This rail closes one long side of a floor cabinet's base, from 30 to 136 mm above the floor. Distances run from the middle of its length, and inward from the cabinet's side face.
- Deck: 3 mm sheet, 1070 mm long, top 72 mm above the floor, side edge 2 mm in.
- Two tube posts, 20 mm wide with 2 mm walls, stand on the deck flush with the side face, 966 mm apart.
- A 7 kg side panel stands on the rail. Its two tabs, 30 x 1 mm, hang 8 mm down, 330 mm each side of the middle and 14.5 mm in. It tilts 15° to come off.
- An M5 earth stud points down beneath the panel, 40 mm from the middle and 12 mm in.
- Foot brackets, 30 to 69 mm above the floor, begin 494 mm from the middle.
- Two cross bars meet the inner side, tops 100 mm up.
- Indoors; 1,000 a year.

The rail has to tie deck and posts together and give the panel a sill. One channel of 2 mm DC01 steel does both. It is laser cut, folded, welded into the frame and powder coated with it.

Between the posts it is 106 mm high, with 20 mm flanges as wide as the posts. Beyond them only the web runs on, 42 mm high, to the full 1070 mm. It ends level with the deck's top, so each post's outer wall stands straight above it.

The lower flange stops 483 mm from the middle, because the foot brackets start at 494 mm at the same height. A notch 2 mm wide and 5 mm high frees the fold where that flange ends.

The tab slots are 3 x 32 mm. That leaves 1 mm on every side of a tab, so the panel can tilt. A 5 mm hole takes the pressed-in earth stud.

CAD program (CadQuery, mm):

```python
"""Bottom rail. z = 0 is its underside, 30 mm above the floor; x = 0 is the cabinet's side face, and inward is -x."""

import cadquery as cq

BOND_STUD_D = 5
WIDTH = 300
DEPTH = 1070
SIDE_X = WIDTH / 2
BASE_Z = 30
DECK_Z = 72
POST_W = 20
OPENING_Y = 483  # half the clear length between the posts
INNER_X = SIDE_X - POST_W
RAIL_T = 2
SILL_Z = 136
PANEL_T = 1
PANEL_D = 19
PANEL_X = INNER_X + PANEL_D
TAB_Y = 330
TAB_W = 30
TAB_DEPTH = 13
TAB_SLOT = (3 * PANEL_T, TAB_W + 2)
PANEL_BOND_X, PANEL_BOND_Y = 12, 40  # stud in the rail under each panel


def rail_channel(high):
    outside = (
        cq.Workplane("XY", origin=(-POST_W, -OPENING_Y, 0))
        .box(POST_W, 2 * OPENING_Y, high, centered=False)
        .edges("|Y and >X")
        .fillet(2 * RAIL_T)
    )
    inside = (
        cq.Workplane("XY", origin=(-POST_W, -OPENING_Y, RAIL_T))
        .box(POST_W - RAIL_T, 2 * OPENING_Y, high - 2 * RAIL_T, centered=False)
        .edges("|Y and >X")
        .fillet(RAIL_T)
    )
    return outside.cut(inside)


def sill(rail, z):
    """The flange that a panel stands on: slots for its tabs, and a hole for its bonding stud."""
    flange = cq.Workplane("XY", origin=(0, 0, z))
    slot_x = PANEL_X - SIDE_X - TAB_DEPTH - PANEL_T / 2
    slots = (
        flange.pushPoints([(slot_x, y) for y in (-TAB_Y, TAB_Y)])
        .rect(*TAB_SLOT)
        .extrude(RAIL_T, both=True)
    )
    stud_hole = (
        flange.center(-PANEL_BOND_X, PANEL_BOND_Y)
        .circle(BOND_STUD_D / 2)
        .extrude(RAIL_T, both=True)
    )
    return rail.cut(slots).cut(stud_hole)


def make_bottom_rail():
    high = SILL_Z - BASE_Z
    rail = rail_channel(high)
    web_l = DEPTH / 2 - OPENING_Y
    for s in (-1, 1):  # the web runs on under the posts
        web = cq.Workplane("XY", origin=(-RAIL_T / 2, s * (OPENING_Y + web_l / 2), 0)).box(
            RAIL_T, web_l, DECK_Z - BASE_Z, centered=(True, True, False)
        )
        notch = (
            cq.Workplane("YZ")
            .center(s * (OPENING_Y + RAIL_T / 2), 0)
            .rect(RAIL_T, 5 * RAIL_T)
            .extrude(2 * POST_W, both=True)
        )
        rail = rail.union(web).cut(notch)
    return sill(rail, high)


result = make_bottom_rail()
```
